- Job: hold a plastic water tank down on its foam cushion in a chiller that gets carried and tipped. With a post on the tank's right, it closes a loop round the tank.
- Datum: middle of the case's lower front edge; x right, y back, z up.
- Tank: top z = 166 along x = -164, falling by 1° to each side of that line. Its left side has an upright groove centred on y = 105, 46 wide at the mouth and 37.8 at the bottom, with its bottom at x = -193.5. On top, fittings leave y = 72 to 128 free.
- Post: head top z = 166, from x = -115.5 to -100, with an M4 thread at (-107, 100).
- Left anchor: M4 stud at (-202, 105), seat z = 12. The case wall is at x = -212.6.
- A hand pocket reaches in to x = -197 beside the tank, z = 126 to 146.
- Load: 17 N from the filled tank in any direction, plus the push of the cushion, 66 x 140 mm, squeezed from 8 to 5.8 mm.
- Damp air. 2,000 a year.

The tank must be held on three sides and still lift out, so this part is a band over the top, one leg and a foot. The post takes the other side.

It is 1.2 mm galvanised steel, laser cut with two bends: the foot first, then the long leg. Zinc suits the damp air beside a cold tank.

The leg lies in the tank's groove. That stops the tank sliding forward or back, and puts the leg's outside at x = -194.7, 2.3 mm clear of the hand pocket.

The band is 36 mm wide and passes between the fittings with 5 mm to the nearer one. The tank's crown bears on it 29.5 mm from the leg and 57 mm from the screw, so 17 N gives 17 x 29.5 x 57 / 86.5 / (36 x 1.2² / 6) = 38 MPa. Soft galvanised steel can yield at 140 MPa, which leaves 102 MPa for the cushion: its sponge may push back with 45 N at most, or 4.9 kPa, when squeezed to 5.8 mm.

Both fixing holes are 5 mm for M4, to take up the tolerance of a blown tank and a folded post.

CAD program (build123d, mm):

```python
"""Tank strap."""

from build123d import *

T, BEND_R = 1.2, 1.2  # sheet and inside radius
SETBACK = 1.5 * T + BEND_R  # from a bend's outside corner to where the flat sheet is drawn
CLINCH_EDGE = 7
M4_WIDE = 5
TANK_X = -164
TANK_SIDES = (-31, 50)
TANK_Z = (9, 166)
STRAP_Y = 105
STRAP_W = 36
STRAP_FOOT = 15.5
STRAP_GROOVE = 1.5
STRAP_EDGES = (STRAP_Y - STRAP_W / 2, STRAP_Y + STRAP_W / 2)
TRAY_TOP = 12
RIGHT = (1, 0, 0)
LEFT = (-1, 0, 0)
UP = (0, 0, 1)
DOWN = (0, 0, -1)
CUT = Mode.SUBTRACT


def lifted(places, z):
    return [place * Pos(0, 0, z) for place in places]


STRAP_X = (TANK_X + TANK_SIDES[0] + STRAP_GROOVE, TANK_X + TANK_SIDES[1] - STRAP_GROOVE)  # inside of the strap's leg, and of the post
STRAP_STUDS = [Pos(STRAP_X[0] - 8.5, STRAP_Y), Pos(STRAP_X[1] + 8.5, STRAP_Y + 9)]
STRAP_SCREW = Pos(STRAP_X[1] + STRAP_FOOT - CLINCH_EDGE, STRAP_Y - 5, TANK_Z[1] + T)


def block(xs, ys, zs, mode=Mode.ADD):
    with Locations((min(xs), min(ys), min(zs))):
        Box(*(max(v) - min(v) for v in (xs, ys, zs)), align=Align.MIN, mode=mode)


def rod(d, z0, z1, at=(Pos(),), mode=Mode.ADD):
    with Locations(*lifted(at, (z0 + z1) / 2)):
        Cylinder(d / 2, z1 - z0, mode=mode)


def flange(start, end, back, rise, height, t=T):
    """A right-angle bend and its leg. start to end is the outside corner; the parent sheet lies toward back."""
    start, end, back, rise = (Vector(v) for v in (start, end, back, rise))
    with BuildSketch(Plane(start, x_dir=back, z_dir=back.cross(rise))) as section:
        root = 1.5 * t + BEND_R
        Polygon((0, 0), (root, 0), (root, t), (t, t), (t, height), (0, height), align=None)
        fillet(section.vertices().sort_by_distance((t, t))[0], BEND_R)
        fillet(section.vertices().sort_by_distance((0, 0))[0], BEND_R + t)
    extrude(section.sketch, (end - start).length, dir=(end - start).normalized())


def pierce(places, d):
    rod(d, -4, 4, places, CUT)


(y0, y1), x, top = STRAP_EDGES, STRAP_X[0], TANK_Z[1] + T
with BuildPart() as strap:
    block((x - T + SETBACK, STRAP_X[1] + STRAP_FOOT), STRAP_EDGES, (TANK_Z[1], top))
    flange((x - T, y0, top), (x - T, y1, top), RIGHT, DOWN, top - TRAY_TOP - SETBACK)
    flange((x, y0, TRAY_TOP), (x, y1, TRAY_TOP), UP, LEFT, STRAP_FOOT)
    pierce([*lifted(STRAP_STUDS, TRAY_TOP), STRAP_SCREW], M4_WIDE)

result = strap.part
```
